The removable rear wall of an underwater camera housing, 400 a year. At 60 m it carries 6 bar of seawater. Positions (x,z) in mm, seen from behind: right of the centreline, up from the ground.
- Shell rim: 200 wide, z 10–175; opening 9.5 inside the outline; 4 mm O-ring in a 2.8 deep rebate.
- Camera's back: 40.5 ahead of the outer face. Its screen and any leak must be visible.
- Push buttons, heads 6.5, stems 2.95, seals 3×1.5: (-58.5,118.5), (-48,118.5), (50,121), (60,118), (26.5,102), (28.5,91.5), (26,54.5), (18.8,118.8), (29.5,34), (39,34), (35,72) and four round it at 8.4.
- M10×1 glands, heads 6.2 high: (-55.5,136), (19,135.5), (48,59.5).
- Eyepiece, M36×1.5: (-16,124).
- Strobe connector, 10 mm stem: (79.5,76); 3 mm dowel: (70.1,78.3).
- 4 mm lever rod: from its bend at (36.9,105.9) rightward, falling 10°; its crank runs back to the button at (18.8,118.8).
- Cover strip over the rod, M2: (38.8,111), (49.2,98.4), (75.8,93.7), (91,101.8).
- Circuit board, M3: (-70.5,39.5), (62.5,39.5).
- Latch hooks, M3: top at x=-16, both sides at z=49.

A flat plate under 6 bar needs thickness, and the screen behind it needs clarity: polycarbonate, milled from clear plate, annealed and polished on both faces. It is 17 mm thick at the edge, with a 5 mm spigot set 9.8 mm in, which leaves 0.3 mm to the shell's opening. Taken as a plain 22 mm plate it sees about 11 MPa.

The wells are the weak places. Each is 6.7 mm wide and 17 mm deep, with a 5.4 mm seal seat below and a 3.1 mm stem hole. At 8.4 mm pitch only 1.7 mm stands between wells. I estimate 40 MPa there against 62 at yield, to be tested. Between the gland well at (48,59.5) and the button well at (43.4,72) the wall is thinner still, 1.0 mm over the outer 6.2 mm; it may be stressed higher, and needs the same test.

Gland heads are sunk 6.2 mm, flush with the face, in 18 mm wells. The lever's rod lies in a 4.2 mm channel, deeper under its crank so that it can swing. Hook, strip and board screws have blind holes, so none can leak. A 1 mm recess inside frames the display.

The part in FreeCAD (millimetres):

```python
"""Back."""

import math
import FreeCAD as App
import Part
from FreeCAD import Vector

SEAM = 17
BACK_T = 22
FLOOR, WAIST, SHOULDER, PEAK = 10, 88, 152, 175
HALF_FLOOR, HALF_WAIST, HALF_SHOULDER, HALF_PEAK = 90.5, 100, 92.5, 20
LENS_X = -16
CORNER_R = 11.5
SPIGOT_IN = 9.8
BACK_EDGE = 3
KEYS_X, KEYS_Z, KEYS_PITCH = 35, 72, 8.4
BACK_BUTTONS = [(-58.5, 118.5), (-48, 118.5), (50, 121), (60, 118), (26.5, 102), (28.5, 91.5), (26, 54.5),
                *[(KEYS_X + i * KEYS_PITCH, KEYS_Z + k * KEYS_PITCH) for i, k in ((0, 0), (-1, 0), (1, 0), (0, 1), (0, -1))]]
MODE_BUTTONS = [(29.5, 34), (39, 34)]
STROKE = 2.5
WELL_D, WELL_DEEP, SEAL_D, SEAL_DEEP, SEAL_LEAD, STEM_HOLE = 6.7, 17, 5.4, 2, 0.2, 3.1
GLAND_M = 10
GLAND_H = 6.2
PLAIN_D = 10.1
BACK_DIALS, GLAND_WELL_D = [(-55.5, 136), (19, 135.5), (48, 59.5)], 18
REAR_AT, REAR_LEAN, ROD_D, CHANNEL_W = (28, 107.5), -10, 4, 4.2
REAR_BUTTON = (-11, 9.5)
REAR_BEND = 9
REAR_HUB_X = 73.5
REAR_ROD = [(REAR_HUB_X, 0), (REAR_BEND, 0), (REAR_BUTTON[0] - 2, REAR_BUTTON[1] + 1)]
STRIP_SCREWS = [(10, 5.3), (22.5, -5.3), (49.5, -5.3), (63, 5.3)]
EYE_Z = 124
EYE_M = 36
EYE_SEAL_D = 43
EYE_SEAL_DEEP = 1.6
BOARD_X = (-76, 67)
BOARD_Z = (29, 34, 45.5)
BOARD_SCREWS = [(-70.5, 39.5), (62.5, 39.5)]
SCALE_Z = 43.5
RECESS = 1
BULKHEAD = (79.5, 76)
BULKHEAD_LEAN = 14
ELBOW_PIN_R = 9.7
ELBOW_PIN_L = 10
ELBOW_PIN_IN = 3
LATCH_Z = 49
HOOK_SCREW = 10.5


def turned(origin, angle, x, y):
    """The place (x, z) on the back of a point in a frame turned about its origin."""
    c, s = math.cos(math.radians(angle)), math.sin(math.radians(angle))
    return origin[0] + x * c - y * s, origin[1] + x * s + y * c


SIDE_SLOPE = (HALF_WAIST - HALF_FLOOR) / (WAIST - FLOOR)
SLOPE_L = math.hypot(1, SIDE_SLOPE)
HOOK_HOLES = [(LENS_X, PEAK - HOOK_SCREW),
              *[(s * (HALF_FLOOR + (LATCH_Z - FLOOR) * SIDE_SLOPE - HOOK_SCREW / SLOPE_L),
                 LATCH_Z + HOOK_SCREW * SIDE_SLOPE / SLOPE_L) for s in (-1, 1)]]
STRIP_HOLES = [turned(REAR_AT, REAR_LEAN, *at) for at in STRIP_SCREWS]
WELLS = [*BACK_BUTTONS, *MODE_BUTTONS, turned(REAR_AT, REAR_LEAN, *REAR_BUTTON)]
EYE = (LENS_X, EYE_Z)
ELBOW_PIN = turned(BULKHEAD, 90 - BULKHEAD_LEAN, 0, ELBOW_PIN_R)


def holes(places, d, deep, y=0):
    """Cylinders for holes at places (x, z), running from y towards the front."""
    return [Part.makeCylinder(d / 2, deep, Vector(x, y, z), Vector(0, 1, 0)) for x, z in places]


def shape(*corners):
    """A face through corners (x, z, radius)."""
    points = [Vector(x, 0, z) for x, z, r in corners]
    arcs = []
    for i, (x, z, r) in enumerate(corners):
        p = points[i]
        u = (points[i - 1] - p).normalize()
        v = (points[(i + 1) % len(points)] - p).normalize()
        half = u.getAngle(v) / 2
        reach = r / math.tan(half)
        middle = p + (u + v).normalize() * (r / math.sin(half) - r)
        arcs.append((p + u * reach, middle, p + v * reach))
    edges = []
    for i, (start, middle, end) in enumerate(arcs):
        last = arcs[i - 1][2]
        if last.distanceToPoint(start) > 1e-6:  # some arcs meet without a straight between them
            edges.append(Part.LineSegment(last, start).toShape())
        edges.append(Part.Arc(start, middle, end).toShape())
    return Part.Face(Part.Wire(edges))


def outline(inset=0):
    """The case seen from behind."""
    def roof(s):
        top = LENS_X + s * HALF_PEAK
        knee = (top + 0.3 * (s * HALF_SHOULDER - top), PEAK - 0.3 * (PEAK - SHOULDER) - 0.2)
        return [(top, PEAK, 21.5), (*knee, -1200)]  # a negative radius stays the same at any inset
    side = [(HALF_FLOOR, FLOOR, 22), (HALF_WAIST, WAIST, 200), (HALF_SHOULDER, SHOULDER, 21.5)]
    corners = [*side, *roof(1)[::-1], *roof(-1), *[(-x, z, r) for x, z, r in side[::-1]]]
    inward = [Vector(a[1] - b[1], 0, b[0] - a[0]).normalize() for a, b in zip(corners, corners[1:] + corners[:1])]
    moves = [(a + b) * (inset / (1 + a.dot(b))) for a, b in zip(inward[-1:] + inward, inward)]
    return shape(*[(x + m.x, z + m.z, max(r - inset, CORNER_R) if r > 0 else -r) for (x, z, r), m in zip(corners, moves)])


def display_recess():
    """Frames the scale and the lamps, and leaves a seat for each spacer."""
    left, right, low, high = BOARD_X[0] - 2, BOARD_X[1] + 2, BOARD_Z[1] - 1, SCALE_Z + 4.5
    return shape((left + 10, high, 3), (left + 10, low, 3), (-42, low, 3), (-42, 27.5, 2.5), (25, 27.5, 3), (25, 39, 3),
                 (48, 39, 3), (48, low, 3), (right - 10.5, low, 3), (right - 10.5, high, 3))


def rod_channel(a, b, wide, deep):
    """A slot from a to b in the frame of the rear lever."""
    (ax, az), (bx, bz) = turned(REAR_AT, REAR_LEAN, *a), turned(REAR_AT, REAR_LEAN, *b)
    a, b = Vector(ax, 0, az), Vector(bx, 0, bz)
    along = (b - a).normalize() * (wide / 2)
    across = Vector(-along.z, 0, along.x)
    slot = Part.Wire([
        Part.LineSegment(a + across, b + across).toShape(),
        Part.Arc(b + across, b + along, b - across).toShape(),
        Part.LineSegment(b - across, a - across).toShape(),
        Part.Arc(a - across, a - along, a + across).toShape(),
    ])
    return Part.Face(slot).extrude(Vector(0, deep, 0))


back = outline().extrude(Vector(0, SEAM, 0))
back = back.makeFillet(BACK_EDGE, [e for e in back.Edges if e.BoundBox.YMax < 0.01])
back = back.fuse(outline(SPIGOT_IN).translated(Vector(0, SEAM, 0)).extrude(Vector(0, BACK_T - SEAM, 0)))
back = back.cut(display_recess().translated(Vector(0, BACK_T, 0)).extrude(Vector(0, -RECESS, 0)))

# The rear lever's rod lies in the first; its crank dips into the second.
back = back.cut(rod_channel(REAR_ROD[1], REAR_ROD[0], CHANNEL_W, CHANNEL_W))
back = back.cut(rod_channel(REAR_ROD[1], REAR_ROD[2], ROD_D + 0.6, CHANNEL_W + STROKE + 1))

# Button well, seal seat with its lead-in, and stem hole
profile = Part.makePolygon([
    Vector(0, 0, 0),
    Vector(WELL_D / 2, 0, 0),
    Vector(WELL_D / 2, WELL_DEEP, 0),
    Vector(SEAL_D / 2 + SEAL_LEAD, WELL_DEEP, 0),
    Vector(SEAL_D / 2, WELL_DEEP + SEAL_LEAD, 0),
    Vector(SEAL_D / 2, WELL_DEEP + SEAL_DEEP, 0),
    Vector(STEM_HOLE / 2, WELL_DEEP + SEAL_DEEP, 0),
    Vector(STEM_HOLE / 2, BACK_T, 0),
    Vector(0, BACK_T, 0),
    Vector(0, 0, 0),
])
well = Part.Face(profile).revolve(Vector(0, 0, 0), Vector(0, 1, 0), 360)
for x, z in WELLS:
    back = back.cut(well.translated(Vector(x, 0, z)))

back = back.cut(holes(BACK_DIALS, GLAND_WELL_D, GLAND_H)).cut(holes(BACK_DIALS, GLAND_M, BACK_T))
back = back.cut(holes([BULKHEAD], PLAIN_D, BACK_T))
back = back.cut(holes([ELBOW_PIN], 3.1, ELBOW_PIN_L - ELBOW_PIN_IN))
back = back.cut(holes([EYE], EYE_SEAL_D, EYE_SEAL_DEEP)).cut(holes([EYE], EYE_M, BACK_T))
back = back.cut(holes(BOARD_SCREWS, 3, 8.5, BACK_T - 8.5))
back = back.cut(holes(HOOK_HOLES, 3, 8.5))
back = back.cut(holes(STRIP_HOLES, 2, 7))

result = back.removeSplitter()
Part.show(result)
```
